Pressing a ribbon 3.4 mm wide and 0.12 thick onto an MPO ferrule is this piece's job: the ferrule is flat or sloped by 8 degrees, standing out further on its +y side, its fibre row is 2.9 wide in z, and its 0.7 mm pins, at 4.6 centres, are up to 3.3 long. The pressing face is at x 10.5 on the axis y 0, z 0; behind it the piece slides in a nozzle bore, 3.3 wide in y and 5.9 high at its rear and narrowing by 0.6 degrees a side towards the front, held forward against a shoulder at x 23.5 beyond which the bore is about 7.2 high. A spring of 1.8 bore pushes at x 25 with 2.2 to 5.5 N, and a fixed spigot inside it, ending at x 31, must stop the piece after 3 mm; clean ribbon comes in along the flat +y side and is pulled away, used, along the -y side, from -10 to 50 °C, and 50,000 are made yearly.

The face has to suit two slopes, so it leans 4 degrees, halfway between them, and rocks. A rigid face at that lean would still leave 1.4 × tan 4° = 0.1 mm open at one edge, nearly the ribbon's thickness.

It rocks on a waist 0.3 mm thick and 2 long. Four degrees strain this by about 0.15 × 0.07/2 = 0.5%, easy for PP. The waist lies 0.25 mm off centre, towards the used run, whose pull would otherwise tip the nose.

The land is 3.4 mm wide, so it covers the fibre row and passes between the pins. It stays that narrow for 3.9 mm, longer than the pins.

Behind it a blade with the bore's taper, 3.2 x 5.8 mm at its rear, slides in the bore, with grooves 3.6 mm wide that centre the ribbon. A taller collar stops at the shoulder. A spigot 3 mm long centres the spring and meets the fixed one after 3 mm.

The mould opens along x, which keeps the parting line off the face; two side cores form the waist.

The model, in FreeCAD:

```python
"""Head."""

import FreeCAD as App
import Part
from FreeCAD import Vector
from math import radians, tan

DRAFT, FINE = 1, 0.6  # degrees: the spigot; the blade and collar
PLAY = 0.2
FIT = 0.1
SNUG = 0.05
TIGHT = 0.02
NECK_Z = 6.2
NECK_FLOOR = 1.2
NECK_ROOF = NECK_Z - NECK_FLOOR
RIBBON_W = 3.4
NOZZLE_END = 44
NOZZLE_Y = 3.4
NOZZLE_Z = NECK_ROOF - PLAY
COLLAR_X = 23.5
COLLAR_END = 25
BLADE_Y = 1.6
BLADE_Z = 2.9
SOCKET_Z = 3.8
HEAD_X, LAND_W, GROOVE_W, HEAD_TRAVEL = 10.5, RIBBON_W, RIBBON_W + 2 * FIT, 3
NOSE_Y, NOSE_R, NOSE_LEAN = 0.7, 0.2, 4  # the face leans halfway between a flat and an 8 degree ferrule
WAIST_X = 11.4
WAIST_L = 2
WAIST_T = 0.3
WAIST_Y, BLADE_X = -0.25, 14.4  # the waist lies toward the used run, whose pull would tip the nose
HEAD_SPRING = dict(wire=0.35, outer=2.5, active_coils=12, free_length=11, fitted_length=9)
SPIGOT_D, SPIGOT_L = 1.6, (HEAD_SPRING["fitted_length"] - HEAD_TRAVEL) / 2
STEM_X, PLUG_Y = COLLAR_END + HEAD_SPRING["fitted_length"], 1.9


def face_x(y):
    """x at y of the head's leaning face."""
    return HEAD_X + (y + NOSE_Y) * tan(radians(NOSE_LEAN))


def narrowed(size, length):
    """A half width, so far further along its draft."""
    return size - length * tan(radians(FINE))


def socket_z(x):
    """Half the height at x of the nozzle's socket."""
    return narrowed(SOCKET_Z, NOZZLE_END - x)


def prism(points, along):
    """A polygon extruded along a vector."""
    return Part.Face(Part.makePolygon(points + points[:1])).extrude(along)


def duct(*rows):
    """A straight-sided body along x through rectangles: x, half the width, half the height."""
    plan = [Vector(x, y, -NOZZLE_Z) for x, y, z in rows] + [Vector(x, -y, -NOZZLE_Z) for x, y, z in reversed(rows)]
    side = [Vector(x, -NOZZLE_Y, z) for x, y, z in rows] + [Vector(x, -NOZZLE_Y, -z) for x, y, z in reversed(rows)]
    return prism(plan, Vector(0, 0, 2 * NOZZLE_Z)).common(prism(side, Vector(0, 2 * NOZZLE_Y, 0)))


def upright(shape):
    """The edges along z."""
    return [e for e in shape.Edges if abs(e.tangentAt(e.FirstParameter).z) > 0.999]


nose = NOSE_Y + NOSE_R
rear = nose + (PLUG_Y - nose) * (COLLAR_END - HEAD_X) / (STEM_X - HEAD_X) - TIGHT
front_y, front_z = (narrowed(size, COLLAR_X - BLADE_X - 0.5) for size in (BLADE_Y, BLADE_Z))

blade = duct((BLADE_X, front_y - 0.3, front_z - 0.4), (BLADE_X + 0.5, front_y, front_z), (COLLAR_X, BLADE_Y, BLADE_Z))
collar = duct(*[(x, narrowed(BLADE_Y, COLLAR_X - x), socket_z(x) - SNUG) for x in (COLLAR_X, COLLAR_END)])

# grooves that centre the ribbon
grooves = Part.makeBox(COLLAR_END - BLADE_X, 2 * NOZZLE_Y, GROOVE_W, Vector(BLADE_X, -NOZZLE_Y, -GROOVE_W / 2))

# the face between two rounds, the waist, and the ribbon's bed
waist = []
for s in (-1, 1):
    corner = Vector(WAIST_X, WAIST_Y + s * (WAIST_T / 2 + 1) - 1, -GROOVE_W)
    side = Part.makeBox(WAIST_L, 2, 2 * GROOVE_W, corner)
    waist.append(side.makeFillet(NOSE_R, upright(side)))

outline = [(face_x(nose), nose), (face_x(-nose), -nose), (COLLAR_END, -rear), (COLLAR_END, rear)]
bed = prism([Vector(x, y, -GROOVE_W / 2) for x, y in outline], Vector(0, 0, GROOVE_W))
bed = bed.makeFillet(NOSE_R, [e for e in upright(bed) if e.CenterOfMass.x < WAIST_X])
bed = bed.cut(waist)

# land
land = [
    Part.makeBox(BLADE_X - HEAD_X + 1, 2 * NOZZLE_Y, NOZZLE_Z - LAND_W / 2, Vector(HEAD_X - 1, -NOZZLE_Y, z))
    for z in (-NOZZLE_Z, LAND_W / 2)
]

spigot = Part.makeCone(
    SPIGOT_D / 2,
    SPIGOT_D / 2 - SPIGOT_L * tan(radians(DRAFT)),
    SPIGOT_L,
    Vector(COLLAR_END, 0, 0),
    Vector(1, 0, 0),
)

head = blade.fuse(collar).cut(grooves).fuse(bed).cut(land).fuse(spigot).removeSplitter()

result = head
Part.show(result)
```
